Design the vessel that holds 100 litres of spray liquid on an overhead vineyard robot; 20 are needed a year. It stands on a plate between rails that leave 530 mm lengthwise and 490 mm across, and may rise 680 mm above the plate. Only its filling neck may go higher, between two hold-down bars whose inner edges are 240 mm apart. Each bar screws two 40 mm pads down onto the body's flat top, with their centres 135 mm from the middle lengthwise and 125 mm across; pad and nut need at least 18 mm of the height under the bar. The neck takes a bought clamp-on lid for 200 mm outside diameter. Two hose fittings and a level sensor, each with an M24 stud and a 36 mm back nut fitted from inside, must reach the lowest liquid through a 152 mm square opening in the plate. The robot stops and starts often, and the liquid may be corrosive.

HDPE resists spray chemicals. Rotational moulding makes a hollow body in one piece from a simple mould, which suits 20 a year; a blow mould would cost far more.

The body is 500 x 480 x 635 mm with a 5 mm wall. It holds about 135 litres, so a 100 litre fill leaves room for foam and surge. Its height leaves 45 mm under the bars for the pads, and its flat top, 320 x 300 mm, seats all four. The 90 mm edge radii let the powder flow evenly and keep the wall from building up at the corners.

A sump 140 mm square and 30 mm deep gathers the last liquid. Its floor is drilled with three 25 mm holes for the M24 studs, far enough apart for the back nuts.

The neck is 200 mm outside and 70 mm high. Its 160 mm opening lets in an arm to wash the tank, and a long socket wrench to fit those nuts, 730 mm down.

The model, in build123d:

```python
"""Tank."""

from build123d import *

X, Y, Z = Vector(1, 0, 0), Vector(0, 1, 0), Vector(0, 0, 1)
BOTH = (-1, 1)
ON_BASE = (Align.CENTER, Align.CENTER, Align.MIN)
TANK_L, TANK_W, TANK_H, TANK_R, TANK_WALL, NECK_D, NECK_H, FILLER_D = 500, 480, 635, 90, 5, 200, 70, 160
SUMP = 140
SUMP_H = 30
OUTLET_D = 24
SUMP_PORTS, LEVEL_PORT = [(10, s * 34) for s in BOTH], (-35, 0)


def on(origin, z=Z, x=None):
    """A place, by its origin, its z axis and its x axis."""
    z = Vector(z).normalized()
    return Location(Plane(origin, x_dir=(X if abs(z.X) < 0.01 else Y) if x is None else x, z_dir=z))


def outline(corners, r=0, mode=Mode.ADD):
    """A polygon; a third number rounds that corner, and r rounds the others."""
    face = Face(Wire.make_polygon([c[:2] for c in corners]))
    for corner in corners:
        if radius := corner[2] if len(corner) > 2 else r:
            face = face.fillet_2d(radius, [face.vertices().sort_by_distance((*corner[:2], 0))[0]])
    add(face, mode=mode)


def panel(x0, x1, y0, y1, r=2, mode=Mode.ADD):
    outline([(x0, y0), (x1, y0), (x1, y1), (x0, y1)], r, mode)


def rod(d, start, length, along=Z, mode=Mode.ADD):
    with Locations(on(start, along)):
        Cylinder(d / 2, length, align=ON_BASE, mode=mode)


def bore(d, start, depth, along=Z):
    rod(d, start, depth, along, Mode.SUBTRACT)


def block(x0, x1, y0, y1, z0, z1, r=0, mode=Mode.ADD):
    with BuildSketch(Plane.XY.offset(z0)) as base:
        panel(x0, x1, y0, y1, r)
    extrude(base.sketch, amount=z1 - z0, mode=mode)


def tank_form(inset):
    """The tank's body, sump and neck, all moved inward by inset."""
    with BuildPart() as form:
        with Locations((0, 0, TANK_H / 2)):
            Box(TANK_L - 2 * inset, TANK_W - 2 * inset, TANK_H - 2 * inset)
        fillet(form.edges(), TANK_R - inset)
        half = SUMP / 2 - inset
        block(-half, half, -half, half, inset - SUMP_H, 20, 30 - inset)
        rod(NECK_D - 2 * inset, (0, 0, TANK_H - 20), 20 + NECK_H - inset)
        levels = form.faces().filter_by(Plane.XY).sort_by(Axis.Z)
        roots = [edge for face in levels[1:3] for edge in face.inner_wires()[0].edges()]
        fillet(levels[0].edges() + levels[3].edges(), 12 - inset)
        fillet(roots, 6 + inset)
    return form.part


with BuildPart() as tank:
    add(tank_form(0))
    add(tank_form(TANK_WALL), mode=Mode.SUBTRACT)
    bore(FILLER_D, (0, 0, TANK_H), NECK_H)
    for x, y in (*SUMP_PORTS, LEVEL_PORT):
        bore(OUTLET_D + 1, (x, y, -SUMP_H), 10)

result = tank.part
```
